This is the windowed half of a toy rocket's nose fairing, 30 mm high, split lengthwise; z runs up from its lower face and the seam is the plane x = 0. Below, it closes round a 7.44 mm neck, 1.25 mm long, with a 9.2 mm flange above it and two keys 1.2 mm wide in the seam, reaching 4.4 mm from the axis. At the top it closes round the 2.04 mm neck of a spike, which has a 3.1 mm flange inside. The other half brings three 1.5 mm pins, 2 mm long, at y = ±6.5, z = 4.5 and y = 0, z = 25.5. A clear lining fits inside, with six panes that fill openings between z = 9.3 and 22.4, within 6 mm of the middle; it hangs on a 2 mm bore along x at z = 9.4. A child may lift the rocket by its nose with 20 N. The yearly need is 100,000.

Necks, pins, panes and lining can all be reached along x, so the half is an ABS moulding that opens square to its seam. The two mould halves meet in the six window openings, which therefore need no slides.

The wall is 1.2 mm, but only 0.9 to 1.0 mm in the short cone above z = 24.8. The fairing is widest, 17.6 mm, up to z = 5.3, which leaves room beside the lower neck for two pin bosses, and it tapers to the spike.

The lower end wall is also 1.2 mm and drops into the 1.25 mm neck. Its bore is 7.4 mm, 0.04 mm under the neck, so the closed halves pinch it. Lifting with 20 N shears it round the flange's rim, over π x 9.2 x 1.2 = 35 mm², at under 1 MPa. Bending counts for more: the flange bears near the neck, up to 3.9 mm inside the side wall, and the end wall is rooted there round π x 15.2 = 48 mm. As a cantilever it sees 6 x 20 x 3.9 / (48 x 1.2²) = 7 MPa, and ABS yields at about 40 MPa. Pockets in the seam take the two keys and stop the nose turning.

A ribbed 2 mm peg stands inward from the wall to carry the lining, and three sockets 2.3 mm deep take the other half's pins.

CAD program (CadQuery, mm):

```python
"""Left nose."""

import math
import cadquery as cq

WALL = 1.2
DRAFT = 1.0  # degrees
PEG_DRAFT = 0.6  # degrees, on pegs, and on sockets that are deeper than 3
CLEAR = 0.1  # a peg's tapered core is this much thinner than its socket, so that within the moulds' scatter only its ribs grip
CRUSH, RIB = 0.1, 0.3  # crush ribs stand this much over their bore, and four take about 11 N to push home; half their width at the root
GAP = 0.1  # between faces that pass each other
LEAD = 0.3  # lead-in chamfers
CORE_NECK_R = 3.7
KEY_W = 1.2
KEY_R = 4.4
NOSE_Z = 94
SPIKE_Z = 124
NOSE_H = SPIKE_Z - NOSE_Z
FAIRING = [(8.8, 5.3), (6.85, 13.8), (4.4, 24.8)]
NOSE_PINS, NOSE_PIN_D = [(6.5, 4.5), (-6.5, 4.5), (0, FAIRING[-1][1] + 0.7)], 1.5
WINDOW_PEG, WINDOW_PEG_D, WINDOW_PEG_L = (-6.75, 0, 9.4), 2, 2.9
WINDOWS = [[(-1.1, 16), (1.1, 16), (0.8, 22.4), (-0.8, 22.4)], [(-1.4, 11), (1.4, 11), (1.1, 15), (-1.1, 15)],
           *([(s * y, z) for y, z in pane] for s in (-1, 1) for pane in ([(2.2, 15.8), (4.9, 14.2), (3.1, 22.2), (1.8, 22.2)], [(2.6, 9.6), (6, 9.3), (5.3, 12.6), (2.3, 14.6)]))]


def narrowing(length, draft):
    return length * math.tan(math.radians(draft))


def turn(profile, at, way):
    """Revolves corners (radius, height) about the x direction; way is 1 or -1."""
    return (
        cq.Workplane("XY", origin=at)
        .polyline([(way * h, r) for r, h in profile])
        .close()
        .revolve(360, (0, 0, 0), (1, 0, 0))
    )


def boss(y, z, length):
    d = 3.4
    return turn([(0, 0), (d / 2, 0), (d / 2 + narrowing(length, DRAFT), length), (0, length)], (0, y, z), -1)


def ribs(at, d, length, sunk):
    """V-ribs on what is pressed for good into a bore of d. They ramp down toward its tip, and are crushed to whatever size the bore has."""
    crest, ramp = (d + CRUSH) / 2, min(0.6, length / 3)
    stations = [(-sunk, crest), (length - ramp, crest), (length, crest - CRUSH)]
    sections = [
        cq.Wire.makePolygon([(x, -RIB, r - RIB), (x, 0, r), (x, RIB, r - RIB)], close=True)
        for x, r in stations
    ]
    rib = cq.Workplane(obj=cq.Solid.makeLoft(sections, True))
    return [rib.rotate((0, 0, 0), (1, 0, 0), 90 * k).translate(at) for k in range(4)]


def stub(at, d, length, draft, sunk):
    """A pin with a lead-in; its root is sunk into what it stands on."""
    tip, lead = d / 2 - narrowing(length - LEAD, draft), min(LEAD, d / 8)
    return turn([(0, -sunk), (d / 2 + narrowing(sunk, draft), -sunk), (tip, length - LEAD), (tip - lead, length), (0, length)], at, 1)


def socket(at, d, depth):
    """A hole from its mouth inward, with a lead-in."""
    r, lead = d / 2, min(LEAD, d / 12)
    return turn([(0, 0), (r + lead, 0), (r, lead), (r, depth), (0, depth)], at, -1)


def nose_half():
    """The half on the -x side."""
    (r0, z0), (r2, z2), top = FAIRING[0], FAIRING[-1], NOSE_H
    # the wall with which a split section closes round a neck, from inside to outside
    end_wall = [
        (r0 - WALL, WALL + 0.04 * (r0 - WALL - CORE_NECK_R)),
        (CORE_NECK_R, WALL),
        (CORE_NECK_R, 0),
        (r0 - 0.2, 0.04 * (r0 - 0.2 - CORE_NECK_R)),
    ]
    profile = [
        *end_wall, (r0, 0.6), *FAIRING,
        (r2 - 0.25, z2 + 0.05), (2.5, top - 0.08), (1, top),
        (1, top - WALL), (1.8, top - WALL - 0.05),
        *((r - WALL, z) for r, z in FAIRING[::-1]),
    ]
    half = cq.Workplane("YZ").polyline(profile).close().revolve(180, (0, 0, 0), (0, 1, 0))

    keyways = (
        cq.Workplane("XY")
        .box(KEY_W / 2 + 0.03 + 1, 2 * (KEY_R + GAP), WALL + 0.2, centered=(False, True, False))
        .translate((-KEY_W / 2 - 0.03, 0, 0))
    )
    half = half.cut(keyways)

    inside = cq.Workplane("XY").circle(r0 - 0.4).extrude(10)
    for y, z in NOSE_PINS[:2]:
        half = half.union(boss(y, z, 7).intersect(inside))

    inside_tip = (
        cq.Workplane("XZ")
        .polyline([(0, z2 - 2), (r2 - 0.3, z2 - 2), (r2 - 0.6, z2), (2, top - 0.5), (0, top - 0.5)])
        .close()
        .revolve(360, (0, 0, 0), (0, 1, 0))
    )
    return half.union(boss(*NOSE_PINS[2], 5).intersect(inside_tip))


part = nose_half()

for pane in WINDOWS:
    window = (
        cq.Workplane("YZ", origin=(-1, 0, 0))
        .polyline(pane)
        .close()
        .extrude(-9)
        .edges("|X")
        .fillet(0.35)
    )
    part = part.cut(window)

# a ribbed peg that is pressed into a socket
part = part.union(stub(WINDOW_PEG, WINDOW_PEG_D - CLEAR, WINDOW_PEG_L, PEG_DRAFT, 0.3))
for rib in ribs(WINDOW_PEG, WINDOW_PEG_D, WINDOW_PEG_L - LEAD - GAP, 0.3):
    part = part.union(rib)

for y, z in NOSE_PINS:
    part = part.cut(socket((0, y, z), NOSE_PIN_D, 2.3))

result = part
```
